This part joins a 35 mm stepper motor and its 40 x 50 mm cover, with 1.5 mm walls, to a bearing housing, so that the whole motor unit comes off by one screw; it resists 0.25 N m, indoors, 3,000 a year. From the housing's face (z toward the motor) and the shaft axis, the housing has a 25 mm bore 12.5 mm deep, a dowel hole for a 3 mm pin 18.5 mm below the axis, and an M4 screw with a 90° point coming from above at z -7. A 12 mm coupling runs through the middle and ends at z 7.8, the motor behind it has a 22 x 2 mm pilot and M3 threads 5.5 mm deep on a 26 mm square, and the cover, its top 26 mm above the axis, takes M3 screws at x ±16.1, y 22.1 and x ±14.9, y -20.1.

The motor's pilot must stay behind the coupling. With the motor face at z 11 the pilot starts at z 9, 1.2 mm clear.

Die-cast A380 suits the volume and the pocketed shape. Spigot, pilot and motor face are machined to align the shafts.

The 24.97 mm spigot is 12 mm long, so the faces meet before it bottoms. Its cone seat lies at z -6.8, 0.2 mm behind the screw. The screw's point therefore bears on one side and pulls the flange against the housing. About 2.5 mm of wall remains under the seat.

The front is a joint face, so all eight screw heads sink into 5.9 mm wells. The motor screws keep 3.7 mm of metal under their heads, which puts an M3 x 8 screw 4.3 mm into the motor. Two lips, 0.3 mm clear of the cover's walls, line it up. The pin is pressed into the flange and takes the torque.

The model, in CadQuery:

```python
"""Motor flange."""

from math import radians, tan
import cadquery as cq

EDGE = 0.4  # lead-in of bores and ends
BODY_W, BODY_TOP, BODY_BOTTOM, BODY_R = 40, 26, -24, 2
BODY_H, BODY_MID = BODY_TOP - BODY_BOTTOM, (BODY_TOP + BODY_BOTTOM) / 2
PORT_INSET, LOW_PORT_X = 3.9, 14.9  # screw ports of the cover
HIGH_PORTS = [(s * (BODY_W / 2 - PORT_INSET), BODY_TOP - PORT_INSET) for s in (-1, 1)]
LOW_PORTS = [(s * LOW_PORT_X, BODY_BOTTOM + PORT_INSET) for s in (-1, 1)]
PORTS = HIGH_PORTS + LOW_PORTS
CAST_WALL, CAST_STOCK = 2.5, 0.4
NOSE_DRAFT = 1.5
POCKET_DRAFT = 3.5
HOUSING_L = 27
SPIGOT_D, SPIGOT_L, SPIGOT_PLAY = 25, 12, 0.03  # H7/f7
LOCK_Z = 20
DOWEL_D, DOWEL_L, DOWEL_Y = 3, 8, -18.5
FLANGE_L, FLANGE_WEB, FLANGE_TUBE_D, FLANGE_BORE = 11, 4, 26.6, 14.8
LOCK_SEAT_L, LOCK_DRAW = 2.2, 0.2  # the cone seat lies behind the fixing screw, whose point draws the flange against the housing
LOCK_SEAT_Y = (SPIGOT_D - SPIGOT_PLAY) / 2 - LOCK_SEAT_L
LOCK_SEAT_Z = LOCK_Z + LOCK_DRAW - HOUSING_L
LIP_H, LIP_T, LIP_W, LIP_PLAY = 2, 1.5, 21, 0.3
FLANGE_WELL_D, FLANGE_WELL_L, FLANGE_SEAT = 5.9, 5, 3.7
COVER_WALL = 1.5
MOTOR_W = 35
MOTOR_HOLES = 26
PILOT_D = 22
PILOT_L = 2
MOTOR_SCREWS = [(a * MOTOR_HOLES / 2, b * MOTOR_HOLES / 2) for a in (-1, 1) for b in (-1, 1)]


def lean(length, angle):
    return length * tan(radians(angle))


def half_section(*points):
    """The (radius, z) outline of a round piece."""
    return cq.Workplane("XZ").polyline(points).close()


def rounded_rect(width, height, radius):
    return cq.Sketch().rect(width, height).vertices().fillet(radius).reset()


def drilling(d, depth):
    """A drilled blind hole with its 118 degree point, from z = 0 along +z."""
    return half_section((0, 0), (d / 2, 0), (d / 2, depth), (0, depth + lean(d / 2, 31))).revolve()


def cover_lips(z):
    """Two lips that enter the cover."""
    inset = COVER_WALL + LIP_PLAY + LIP_T / 2
    return (
        cq.Workplane("XY", origin=(0, 0, z))
        .pushPoints([(0, BODY_TOP - inset), (0, BODY_BOTTOM + inset)])
        .rect(LIP_W, LIP_T)
        .extrude(LIP_H, taper=5)
    )


def flange_pocket(inset):
    """The room between rim, tube, screw bosses and dowel rib."""
    return (
        cq.Sketch()
        .push([(0, BODY_MID)])
        .rect(BODY_W - 2 * (CAST_WALL + inset), BODY_H - 2 * (CAST_WALL + inset))
        .reset()
        .circle(FLANGE_TUBE_D / 2 + inset, mode="s")
        .push(PORTS)
        .circle(PORT_INSET + inset, mode="s")
        .reset()
        .push([(0, DOWEL_Y)])
        .rect(2 * (DOWEL_D + inset), 12, mode="s")
        .reset()
        .clean()
        .vertices()
        .filter(lambda v: abs(v.Center().y) > 1)
        .fillet(1.2)
        .reset()
    )


def flange_casting():
    front, floor = -CAST_STOCK, FLANGE_L - FLANGE_WEB
    pocket = (
        cq.Workplane("XY", origin=(0, 0, front))
        .placeSketch(
            flange_pocket(0),
            flange_pocket(lean(floor - front, POCKET_DRAFT)).moved(cq.Location((0, 0, floor - front))),
        )
        .loft(ruled=True)
    )
    casting = (
        cq.Workplane("XY", origin=(0, BODY_MID, front))
        .placeSketch(rounded_rect(BODY_W, BODY_H, BODY_R))
        .extrude(FLANGE_L + CAST_STOCK, taper=NOSE_DRAFT)
        .cut(pocket)
        .edges()
        .filter(lambda e: abs(e.Center().z - floor) < 0.01)
        .fillet(0.6)
    )
    r, tip = SPIGOT_D / 2 + 0.3, -SPIGOT_L
    spigot = half_section((0, tip), (r, tip), (r + lean(SPIGOT_L, NOSE_DRAFT), front), (0, front)).revolve()
    motor_pad = (
        cq.Workplane("XY", origin=(0, 0, FLANGE_L))
        .placeSketch(rounded_rect(MOTOR_W + 1, MOTOR_W + 1, 8))
        .extrude(CAST_STOCK, taper=10)
    )
    b, p, seat = FLANGE_BORE / 2, PILOT_D / 2 - 0.3, FLANGE_L - PILOT_L - 0.1
    bore = half_section(
        (0, tip),
        (b + lean(seat - tip, NOSE_DRAFT), tip),
        (b, seat),
        (p - 0.25, seat),
        (p, FLANGE_L + CAST_STOCK),
        (0, FLANGE_L + CAST_STOCK),
    ).revolve()
    return casting.union(spigot).union(motor_pad).union(cover_lips(FLANGE_L)).cut(bore)


r = (SPIGOT_D - SPIGOT_PLAY) / 2
flange = flange_casting()
flange = flange.cut(
    half_section((r, 0), (r, EDGE - SPIGOT_L), (r - EDGE, -SPIGOT_L), (BODY_H, -SPIGOT_L), (BODY_H, 0)).revolve()
)
flange = flange.cut(
    cq.Workplane("XY", origin=(0, 0, FLANGE_L)).box(MOTOR_W + 2, MOTOR_W + 2, 1, centered=(True, True, False))
)
p, seat = PILOT_D / 2, FLANGE_L - PILOT_L - 0.5
flange = flange.cut(
    half_section((0, seat), (p, seat), (p, FLANGE_L - EDGE), (p + EDGE, FLANGE_L), (0, FLANGE_L)).revolve()
)
lock_seat = cq.Solid.makeCone(
    0, LOCK_SEAT_L + 1, LOCK_SEAT_L + 1, cq.Vector(0, LOCK_SEAT_Y, LOCK_SEAT_Z), cq.Vector(0, 1, 0)
)
flange = flange.cut(cq.Workplane(obj=lock_seat))
flange = (
    flange.copyWorkplane(cq.Workplane("XY"))
    .pushPoints(MOTOR_SCREWS + PORTS)
    .circle(1.7)
    .cutBlind(FLANGE_L)
    .pushPoints(MOTOR_SCREWS)
    .circle(FLANGE_WELL_D / 2)
    .cutBlind(FLANGE_L - FLANGE_SEAT)
    .pushPoints(PORTS)
    .circle(FLANGE_WELL_D / 2)
    .cutBlind(FLANGE_WELL_L)
)
flange = flange.cut(drilling(DOWEL_D - 0.02, DOWEL_L / 2 + 1.5).translate((0, DOWEL_Y, 0)))

result = flange
```
